We need the middle section of a mini servo's case, 31.3 x 16.3 mm in plan and 10.0 mm high, clamped between two covers by four 1.6 mm screws at x ±13.7, y ±6.2; the upper cover's walls are 1.1 mm thick. From the centre of the upper joint, with x toward the motor, it holds a steel post at x -7.7 (foot 4.5 mm across, 7.0 long, top 0.2 below the joint), a 1.2 mm gear pin at 0.3 reaching 3.6 down, and below them a motor at 7.65 (12 mm round, flats 10 apart facing along x, nose 4.0 x 0.8, front face 1.2 below the joint), while a 12.7 mm gear turns on the pin with its underside level with the joint. A 13.4 mm wide circuit board rests against it 8.5 mm below the joint, the post takes 100 N sideways 6.45 mm above the joint, and 200,000 are needed a year.

Post, pin and motor set the gear centres, so one injection moulding in ABS locates all three from a single 1.2 mm deck. The post decides the structure: 100 N acting 10.15 mm above the middle of its foot gives 1,015 N mm, and 6 x 1,015 / (4.5 x 7²) plus 3 MPa of direct pressure is about 31 MPa on the plastic. I put the foot in a boss with 1.2 mm walls and brace it with four webs, 5.5 mm deep.

A hollow 0.2 mm deep lets the gear run clear of the deck, and a 3 mm pad round the pin carries it with 0.05 mm of end play. The motor's nose centres in a 4.02 mm hole; a cross wall and two ribs hold its flats against turning. Side ribs end as ledges for the board. Tongues 1 mm high enter the upper cover, and those along the sides leave a gap for the gear. Walls are 1.2 mm with 0.5 degrees of draft.

CAD program (CadQuery, mm):

```python
"""Middle case. z runs up from the lower joint, so the upper joint lies at z = 10."""

import cadquery as cq
from math import acos, cos, pi, radians, tan

CASE_L = 31.3
CASE_W = 16.3
BOTTOM_H, MIDDLE_H = 8.1, 10.0
CORNER_R = 1.0
SEAM = 0.1
DRAFT = 0.5
NARROWING = MIDDLE_H * tan(radians(DRAFT))
WALL = 1.2
GEAR_WALL = 1.1
FLOOR_T = 1.1
DECK_T = 1.2
RIB_T = 1.0
INNER_R = 0.4
COVE_R = 0.3
INNER_X, INNER_Y = CASE_L / 2 - NARROWING - WALL, CASE_W / 2 - NARROWING - WALL
TONGUE_H, TONGUE_L, TONGUE_X, TONGUE_PLAY = 1.0, 7.4, 7.4, 0.05
LUG_T = 1.3
LUG_OUT = 1.2
SCREW_X, SCREW_Y, COLUMN_R = 13.7, 6.2, 1.85
SCREWS = [(sx * SCREW_X, sy * SCREW_Y) for sx in (-1, 1) for sy in (-1, 1)]
SCREW_HOLE_D = 1.8
LEAD_IN = 0.2


class Teeth:
    def __init__(self, count, module, shift, addendum=1.0):
        self.count, self.module, self.shift, self.addendum = count, module, shift, addendum


MOTOR_PINION, FIRST_WHEEL = Teeth(8, 0.3, 0.5), Teeth(41, 0.3, -0.5, 1.1)
PRESSURE_ANGLE, THINNING, TIP_LAND = 20, 0.02, 0.25
OUTPUT_X, PIN_X = -7.7, 0.3
MOTOR_X = PIN_X + MOTOR_PINION.module * (MOTOR_PINION.count + FIRST_WHEEL.count) / 2
END_PLAY = 0.05
PAD_D = 3.0
WELL_DEEP = 0.2
FIRST_Z = 0.0
FOOT_PRESS = 0.04
LIGHT_PRESS = 0.02
PIN_D = 1.2
PIN_DEEP = 3.6
FOOT_D = 4.5
FOOT_L = 7.0
POST_DEEP = WELL_DEEP + FOOT_L
BRACE_H = 5.5
RELIEF = 0.3
MOTOR_FLATS = 10.0
MOTOR_PLAY = 0.1
NOSE_D = 4.0
NOSE_PLAY = 0.02
REST_Y = 2.6
BOARD_T = 1.0
BOARD_Z = 8.6
LEDGE_XS = (OUTPUT_X, -2.4)


def level(z):
    return cq.Workplane("XY", origin=(0, 0, z))


def downward(z):
    return cq.Workplane(cq.Plane((0, 0, z), (1, 0, 0), (0, 0, -1)))


def outline():
    """The case in plan."""
    return cq.Sketch().rect(CASE_L, CASE_W).vertices().fillet(CORNER_R).reset()


def room():
    """The room between the walls and the screw columns."""
    x, y = SCREW_X - COLUMN_R, SCREW_Y - COLUMN_R
    points = [
        (INNER_X, -y), (INNER_X, y), (x, y), (x, INNER_Y),
        (-x, INNER_Y), (-x, y), (-INNER_X, y), (-INNER_X, -y),
        (-x, -y), (-x, -INNER_Y), (x, -INNER_Y), (x, -y),
        (INNER_X, -y),
    ]
    beside_columns = cq.selectors.BoxSelector((-x - 0.01, -y - 0.01, -1), (x + 0.01, y + 0.01, 1))
    return (
        cq.Sketch()
        .polygon(points)
        .vertices(">X or <X or >Y or <Y")
        .fillet(INNER_R)
        .reset()
        .vertices(beside_columns)
        .fillet(COLUMN_R)
        .reset()
    )


def tongues():
    """Lips on the deck that stand inside the top cover's walls; those at the sides leave room for the first gear."""
    x, y = (size / 2 - GEAR_WALL - TONGUE_PLAY - RIB_T / 2 for size in (CASE_L, CASE_W))
    return (
        level(MIDDLE_H)
        .rarray(2 * TONGUE_X, 2 * y, 2, 2)
        .rect(TONGUE_L, RIB_T)
        .pushPoints([(-x, 0), (x, 0)])
        .rect(RIB_T, TONGUE_L)
        .extrude(TONGUE_H, taper=2 * DRAFT)
    )


def side_ribs(xs, z, height, out=LUG_OUT):
    """Ribs that stand out from both side walls."""
    return (
        downward(z)
        .pushPoints([(x, side * (INNER_Y + (WALL / 2 - out) / 2)) for x in xs for side in (-1, 1)])
        .rect(LUG_T, out + WALL / 2)
        .extrude(height, taper=DRAFT)
    )


def cradle(width, z, height):
    """A cross wall and two ribs that hold the motor by its flats."""
    flat = MOTOR_FLATS / 2 + MOTOR_PLAY
    rib_l = INNER_X + WALL / 2 - MOTOR_X - flat
    rib_x = MOTOR_X + flat + rib_l / 2
    return (
        downward(z)
        .pushPoints([(MOTOR_X - flat - LUG_T / 2, 0)])
        .rect(LUG_T, width)
        .pushPoints([(rib_x, -REST_Y), (rib_x, REST_Y)])
        .rect(rib_l, LUG_T)
        .extrude(height, taper=DRAFT)
    )


def half_tooth(gear, r):
    """Half the angle that a tooth spans at the radius r."""
    alpha = radians(PRESSURE_ANGLE)
    roll = acos(min(base_radius(gear) / r, 1))
    return (pi / 2 + 2 * gear.shift * tan(alpha) - THINNING / gear.module) / gear.count + tan(alpha) - alpha - tan(roll) + roll


def base_radius(gear):
    return gear.module * gear.count / 2 * cos(radians(PRESSURE_ANGLE))


def outside_radius(gear):
    """Shortened where the tooth would run to a point."""
    r = gear.module * (gear.count / 2 + gear.shift + gear.addendum)
    while 2 * r * half_tooth(gear, r) < TIP_LAND * gear.module:
        r -= 0.005
    return r


def drill(body, start, x, d, depth):
    """A hole of diameter d with a lead-in, sunk against the normal of the workplane start."""
    return body.copyWorkplane(start).pushPoints([(x, 0)]).cskHole(d, d + 2 * LEAD_IN, 90, depth)


under_deck = MIDDLE_H - DECK_T
ledge_z = BOARD_Z + BOARD_T - BOTTOM_H

case = downward(MIDDLE_H).placeSketch(outline()).extrude(MIDDLE_H, taper=DRAFT)
case = case.faces("|Z").edges().chamfer(SEAM)

hollow = cq.Workplane("XY").placeSketch(room()).extrude(under_deck, taper=DRAFT)
hollow = hollow.faces(">Z").edges().fillet(COVE_R)
case = case.cut(hollow)

case = case.union(cradle(CASE_W - WALL, under_deck, under_deck - TONGUE_H))
case = case.union(side_ribs(LEDGE_XS, under_deck, under_deck - ledge_z))  # ledges for the board

# bosses under post and pin
for x, d, deep in ((OUTPUT_X, FOOT_D, POST_DEEP), (PIN_X, PIN_D, PIN_DEEP)):
    boss = downward(under_deck).moveTo(x, 0).circle(d / 2 + WALL).extrude(deep + FLOOR_T - DECK_T, taper=DRAFT)
    case = case.union(boss)

# four webs brace the post's boss against the walls and the pin's boss
web_end = MOTOR_X - (MOTOR_FLATS + LUG_T) / 2
web_l = MOTOR_X + (CASE_L - WALL - MOTOR_FLATS - LUG_T) / 2
for x, length, width in ((OUTPUT_X, LUG_T, CASE_W - WALL), (web_end - web_l / 2, web_l, GEAR_WALL)):
    web = downward(under_deck).moveTo(x, 0).rect(length, width).extrude(BRACE_H, taper=DRAFT)
    case = case.union(web)

case = case.union(tongues())

# the first wheel runs just above this hollow of the deck, which takes in the post's foot
for x, r in ((PIN_X, outside_radius(FIRST_WHEEL) + RELIEF), (OUTPUT_X, FOOT_D / 2 + 2 * RELIEF)):
    case = case.cut(downward(MIDDLE_H).moveTo(x, 0).circle(r).extrude(WELL_DEEP))

# thrust pad, and the pin's hole
pad_z = MIDDLE_H + FIRST_Z - END_PLAY
case = case.union(downward(pad_z).moveTo(PIN_X, 0).circle(PAD_D / 2).extrude(WELL_DEEP))
case = drill(case, level(pad_z), PIN_X, PIN_D - LIGHT_PRESS, PIN_DEEP + FIRST_Z - END_PLAY)

case = drill(case, level(MIDDLE_H - WELL_DEEP), OUTPUT_X, FOOT_D - FOOT_PRESS, FOOT_L)
case = drill(case, downward(under_deck), MOTOR_X, NOSE_D + NOSE_PLAY, DECK_T)  # centres the motor's nose

screw_holes = (
    cq.Workplane("XY")
    .pushPoints(SCREWS)
    .circle(SCREW_HOLE_D / 2 + NARROWING)
    .extrude(MIDDLE_H, taper=DRAFT)
)
case = case.cut(screw_holes)

result = case
```
